A 50 kg camera mast must stand over a robot's water pipe. From the mast's axis on the hull lid, y to the rear, the lid has M8 threads at x ±174, y −171 and 95. The mast's foot sits 246 mm up, with M8 threads at (±55, ±38), M20 glands at (±20, 58) and a drain at (0, −63). Roof sheets rest at that height, with M5 screws at x ±120, y −180 and 115. A beacon (M6 at x ±35, y 207; cable at y 182) and three antennas (16 mm threads at x −55, 87 and 137, y 295) share the level. Underneath run pipe couplings 216 wide, and a valve actuator fills x −234 to −118, y −136 to −24, up to 142. The mast's centre of mass lies 400 above its foot, slopes reach 25°, and it is wet. Build rate: 60 a year.

Legs at x ±150 clear the couplings and land beside the pipe, so one bent table can carry everything. It is a single blank of 5 mm S235 with four bends: two legs down, two toes outward. Nothing needs welding, and the holes all come from one laser program. S235 rusts in the wet, so the bridge is painted after bending.

The actuator lies in the path of one leg. That leg gets a window 124 mm wide and 148 high, open at the bottom, which leaves 6 mm round the actuator and lets the bridge drop on from above.

On a 25° side slope the mast leans with 50 × 9.81 × sin 25° × 0.4 = 83 N m. Half goes each way through a top 332 mm wide, about 30 MPa, which leaves room for shocks. The top runs on 182 mm behind the legs as a shelf for beacon and antennas. Glands and drain hang through 34 mm holes, wide enough for a socket.

The model, in FreeCAD:

```python
"""Mast bridge. The origin lies 455 in front of the mast's axis and 451.7 below the lid's top; y runs to the rear, z up."""

import FreeCAD as App
import Part
from FreeCAD import Vector

CLEAR = {3: 3.4, 4: 4.5, 5: 5.5, 6: 6.6, 8: 9, 10: 11, 12: 13.5, 16: 17.5}
HULL_X = 265
HULL_RIM = 428
FRAME_T = 12
HULL_TOP = HULL_RIM + FRAME_T
LID_T = 10
GASKET_T = 2
GASKET_SQUEEZE = 0.3
LID_Z = HULL_TOP + GASKET_T - GASKET_SQUEEZE
LID_TOP = LID_Z + LID_T
SHEET_T = 2
ROOF_Z = 700
ROOF_SCREWS = [(120, 275), (120, 570)]
MAIN_VALVE_Y = 375
VALVE_DRIVE = (115, 92, 112)
PIPE_Z = 548
MAST_Y, BRIDGE_X, BRIDGE_T, BRIDGE_Y, SHELF_Y = 455, 150, 5, (258, 590), 772
BRIDGE_TOP, BRIDGE_FEET = ROOF_Z - SHEET_T, [(x, y) for x in (-174, 174) for y in (284, 550)]
BEACON_Y, BEACON_PCD, BEACON_ENTRY_Y, ANTENNA_Y, ANTENNAS = 662, 70, 637, 750, [(-55, 590), (87, 590), (137, 390)]  # (x, length)
FOOT_HOLES = (110, 76)


def grid(size, centre=(0, 0)):
    return [(centre[0] + i * size[0] / 2, centre[1] + j * size[1] / 2) for i in (-1, 1) for j in (-1, 1)]


def plus(a, b):
    return a[0] + b[0], a[1] + b[1]


def both_sides(half):
    """An outline that is symmetric about x = 0, from its right half."""
    return half + [(-p[0], *p[1:]) for p in reversed(half)]


def polygon(points):
    points = [Vector(*p) for p in points]
    return Part.Face(Part.makePolygon(points + points[:1]))


def drill(shape, z, spots, d, depth):
    """Holes down into the shape from height z."""
    return shape.cut([Part.makeCylinder(d / 2, depth, Vector(px, py, z - depth)) for px, py in spots])


MAST_ENTRIES = [(20, 58), (-20, 58)]
MAST_DRAIN = (0, -63)

x, (front, rear), foot = BRIDGE_X, BRIDGE_Y, LID_TOP + BRIDGE_T
t = BRIDGE_T
inner, outer = BRIDGE_T, 2 * BRIDGE_T  # bend radii
upper, lower = BRIDGE_TOP - outer, foot + inner  # the flat part of a leg
slope = 10 / (BRIDGE_TOP - foot)  # of a leg's rear edge
upper_rear = rear - slope * outer
lower_rear = rear - 10 + slope * inner

# the top has a relief behind each bend
top = polygon([(px, py, BRIDGE_TOP) for px, py in both_sides([
    (x - outer, front), (x - outer, rear + t), (x, rear + t), (x, rear),
    (x + 8, rear + 60), (x + 8, SHELF_Y)])]).extrude(Vector(0, 0, -t))
top = top.makeFillet(20, [e for e in top.Edges if e.BoundBox.ZLength > 1 and e.CenterOfMass.y > SHELF_Y - 1])

leg = polygon([(x, upper_rear, upper), (x, front, upper), (x, front, lower), (x, lower_rear, lower)]).extrude(Vector(-t, 0, 0))

toe = Part.makeBox(38 - inner, rear - 10 - front, t, Vector(x + inner, front, LID_TOP))
toe = toe.makeFillet(6, [e for e in toe.Edges if e.BoundBox.ZLength > 1 and e.CenterOfMass.x > x + 37])

top_bend = polygon([
    (x - outer, front, BRIDGE_TOP), (x - outer, upper_rear, BRIDGE_TOP),
    (x - outer, upper_rear, BRIDGE_TOP - t), (x - outer, front, BRIDGE_TOP - t),
]).revolve(Vector(x - outer, front, upper), Vector(0, 1, 0), 90)
toe_bend = polygon([
    (x, front, lower), (x, rear - 10, lower), (x - t, rear - 10, lower), (x - t, front, lower),
]).revolve(Vector(x + inner, front, lower), Vector(0, -1, 0), 90)

side = [top_bend, leg, toe_bend, toe]
mirrored = [s.mirror(Vector(0, 0, 0), Vector(1, 0, 0)) for s in side]
bridge = top.multiFuse(side + mirrored).removeSplitter()

# one leg straddles the main valve's actuator
width, height = VALVE_DRIVE[2] + 12, 2 * (PIPE_Z - LID_TOP) + VALVE_DRIVE[1] + 12
opening = Part.makeBox(HULL_X, width, height, Vector(-HULL_X, MAIN_VALVE_Y - width / 2, LID_TOP - height / 2))
opening = opening.makeFillet(10, [e for e in opening.Edges if e.BoundBox.XLength > 1])
bridge = bridge.cut(opening)

bridge = drill(bridge, foot, BRIDGE_FEET, CLEAR[8], BRIDGE_T)
bridge = drill(bridge, BRIDGE_TOP, grid(FOOT_HOLES, (0, MAST_Y)), CLEAR[8], BRIDGE_T)
bridge = drill(bridge, BRIDGE_TOP, [(s * p, y) for s in (-1, 1) for p, y in ROOF_SCREWS], 5, BRIDGE_T)
bridge = drill(bridge, BRIDGE_TOP, [(s * BEACON_PCD / 2, BEACON_Y) for s in (-1, 1)], CLEAR[6], BRIDGE_T)
bridge = drill(bridge, BRIDGE_TOP, [plus(p, (0, MAST_Y)) for p in (*MAST_ENTRIES, MAST_DRAIN)], 34, BRIDGE_T)
bridge = drill(bridge, BRIDGE_TOP, [(0, BEACON_ENTRY_Y)], 18, BRIDGE_T)
bridge = drill(bridge, BRIDGE_TOP, [(p, ANTENNA_Y) for p, _ in ANTENNAS], 16, BRIDGE_T)  # N-type bulkhead thread

result = bridge
Part.show(result)
```
